Behind a rosette of 4 mm holes in a robot's polyethylene skirt, this part holds the loudspeaker and leads its sound to the holes. The skirt is 4 mm thick and curved: 52 mm to each side of the rosette's middle its inside lies about 9 mm further back. The rosette reaches 44 mm from its middle, its top and bottom holes may be used for fixing, and glue doesn't hold on this plastic. The speaker weighs 180 g, has a 78 mm square frame with 4 mm holes at 63 x 63 and a cone 70 mm across, and is fitted from behind; we build 150 robots a year.

The speaker is flat and the skirt is not, so the part is a short cup between them. Its rim follows the curve of the skirt about 1.5 mm behind it, and a strip of foam fills the gap. A rim like that suits powder printing in PA12: it needs no tool and no supports, and the nylon holds self-tapping screws.

A bare rim wouldn't seal: a print of this size strays by about 0.3 mm and the moulded skirt by more, so sound would leak round the side. So a strip of soft foam 3 mm thick and 3 mm wide is stuck along the rim's outer edge, where it passes outside the pillars. The two pillars that meet the skirt stand 1.5 mm higher than the rim, and the screws squeeze the foam until they touch, to half its thickness. Where the gap comes out 1 mm wider, the foam still fills it.

The cup is 104 mm across with a 4 mm wall, so all the sound holes open into it. Its back lies 24 mm behind the skirt's outer face. The skirt's wall and curve and the squeezed foam take about 14.5 mm of that at the sides, and the rest leaves room for a 4 mm floor and a low wall. The floor has a 70 mm opening, the size of the cone.

Two pillars, 88 mm apart, meet the top and bottom holes of the rosette, and screws from outside pull the cup against the skirt. Four shorter pillars at 63 x 63 take the speaker's screws. All six have 2.8 mm holes for 3.5 mm screws.

The part in FreeCAD (millimetres):

```python
"""Speaker baffle."""

import math
import FreeCAD as App
import Part
from FreeCAD import Vector

SKIRT_ROWS = [(79, 288, 288, 288), (130, 285, 285, 285), (200, 278, 278, 278), (300, 262, 262, 262), (410, 237, 237, 237), (520, 208, 208, 208),
              (630, 175, 170, 170), (690, 154, 145, 145), (750, 130, 117, 117), (800, 108, 90, 90), (840, 87, 65, 65)]
SKIRT_WALL = 4
APRON_RISE = 1.2  # the skirt's wall stands out so far round the rosette, inside and outside
SPEAKER_Z = 750
SOUND_RINGS = ((22, 6), (44, 12))
BAFFLE_D, BAFFLE_DEEP, BAFFLE_T = 104, 24, 4
RIM_GAP = 1.5  # for a strip of soft foam on the rim's outer edge, 3 thick and 3 wide, squeezed to half
SPEAKER_PITCH = 63  # between the screw holes, both ways
SIDES = (1, -1)  # left, right


def smooth(rows, count):
    """Rows at even steps, on curves that pass through the given ones and never overshoot them."""
    steps = [math.hypot(b[0] - a[0], max(abs(v - u) for u, v in zip(a[1:4], b[1:4]))) for a, b in zip(rows, rows[1:])]
    rates = [[(v - u) / h for u, v in zip(a, b)] for a, b, h in zip(rows, rows[1:], steps)]
    slopes = [rates[0], *([2 * p * q / (p + q) if p * q > 0 else 0 for p, q in zip(a, b)] for a, b in zip(rates, rates[1:])), rates[-1]]
    out = []
    for i in range(count):
        s, k = i * sum(steps) / (count - 1), 0
        while k < len(steps) - 1 and s > steps[k]:
            s, k = s - steps[k], k + 1
        t, h = s / steps[k], steps[k]
        out.append([(1 + 2 * t) * (1 - t) ** 2 * a + t * (1 - t) ** 2 * h * p + t * t * (3 - 2 * t) * b + t * t * (t - 1) * h * q for a, b, p, q in zip(rows[k], rows[k + 1], slopes[k], slopes[k + 1])])
    return out


def section(row, count, first):
    """Points round one level section, from the point number first."""
    z, half, front, back = row
    points = []
    for k in range(first, first + count):
        c, s = math.cos(2 * math.pi * k / count), math.sin(2 * math.pi * k / count)
        points.append(Vector(half * c, (back if s > 0 else front) * s, z))
    return points


def body(rows, wall, levels, count, first=1):
    """A smooth solid through the rows; with a wall, the room that lies so far inside it."""
    grid = [section(row, count, first) for row in smooth(rows, levels)]
    wires = []
    for i, loop in enumerate(grid):
        low, high = grid[max(i - 1, 0)], grid[min(i + 1, levels - 1)]
        ways = [(high[k] - low[k]).cross(loop[(k + 1) % count] - loop[k - 1]).normalize() for k in range(count)]
        if i in (0, levels - 1):  # the ends stay level
            ways = [Vector(v.x, v.y, 0) * (1 / (v.x ** 2 + v.y ** 2)) for v in ways]
        curve = Part.BSplineCurve()
        curve.interpolate(Points=[p + v * wall for p, v in zip(loop, ways)], PeriodicFlag=True, Parameters=[float(k) for k in range(count + 1)])
        wires.append(Part.Wire([curve.toShape()]))
    return Part.makeLoft(wires, True, False, False, 8)


def grid(pitch):
    return [(sx * pitch[0] / 2, sy * pitch[1] / 2) for sx in SIDES for sy in SIDES]


def on_surface(solid, start, way):
    """The place where a line from inside leaves a body: z is the surface's normal, x is level."""
    inside = solid.common(Part.makeLine(start, start + way * 1000))
    point = max((v.Point for v in inside.Vertexes), key=lambda p: p.dot(way))
    face = min(solid.Faces, key=lambda f: f.distToShape(Part.Vertex(point))[0])
    normal = face.normalAt(*face.Surface.parameter(point))
    across = Vector(0, 0, 1).cross(normal).normalize()
    return App.Placement(point, App.Rotation(across, normal.cross(across), normal, "ZXY"))


def bell(wall=0):
    return body(SKIRT_ROWS, wall, 14, 16)


apron = bell(-APRON_RISE)
speaker_place = on_surface(apron, Vector(0, 0, SPEAKER_Z), Vector(0, -1, 0))
to_speaker = speaker_place.inverse()

# Glue doesn't hold on polyethylene, so the top and bottom holes of the rosette take the screws of the loudspeaker's baffle
baffle_screws = [on_surface(apron, speaker_place.multVec(Vector(0, side * SOUND_RINGS[-1][0], -BAFFLE_DEEP)),
                            speaker_place.Rotation.multVec(Vector(0, 0, 1))) for side in SIDES]

baffle = Part.makeCylinder(BAFFLE_D / 2, BAFFLE_DEEP + 5, Vector(0, 0, -BAFFLE_DEEP))
baffle = baffle.cut(Part.makeCylinder(BAFFLE_D / 2 - BAFFLE_T, BAFFLE_DEEP + 5, Vector(0, 0, BAFFLE_T - BAFFLE_DEEP)))
baffle = baffle.common(bell(SKIRT_WALL - APRON_RISE + 0.05 + RIM_GAP).transformed(to_speaker.toMatrix()))  # its rim follows the skirt, behind the foam

spots = [Vector(x, y, -BAFFLE_DEEP) for x, y in grid((SPEAKER_PITCH, SPEAKER_PITCH))]
baffle = baffle.fuse([Part.makeCylinder(4.5, 9, spot) for spot in spots]).removeSplitter()
baffle = baffle.cut([Part.makeCylinder(1.4, 10, spot) for spot in spots])

places = [to_speaker * place for place in baffle_screws]
screws = [(place.Base, place.Rotation.multVec(Vector(0, 0, -1))) for place in places]
baffle = baffle.fuse([Part.makeCylinder(5, BAFFLE_DEEP - BAFFLE_T + 1, at, way) for at, way in screws]).removeSplitter()
baffle = baffle.cut([Part.makeCylinder(1.4, BAFFLE_DEEP - 2 * BAFFLE_T, at, way) for at, way in screws])

baffle = baffle.cut(Part.makeCylinder(35, 3 * BAFFLE_DEEP, Vector(0, 0, -1.5 * BAFFLE_DEEP)))
baffle = baffle.common(bell(SKIRT_WALL - APRON_RISE + 0.05).transformed(to_speaker.toMatrix()))  # the two long pillars meet the skirt

result = baffle.removeSplitter()
Part.show(result)
```
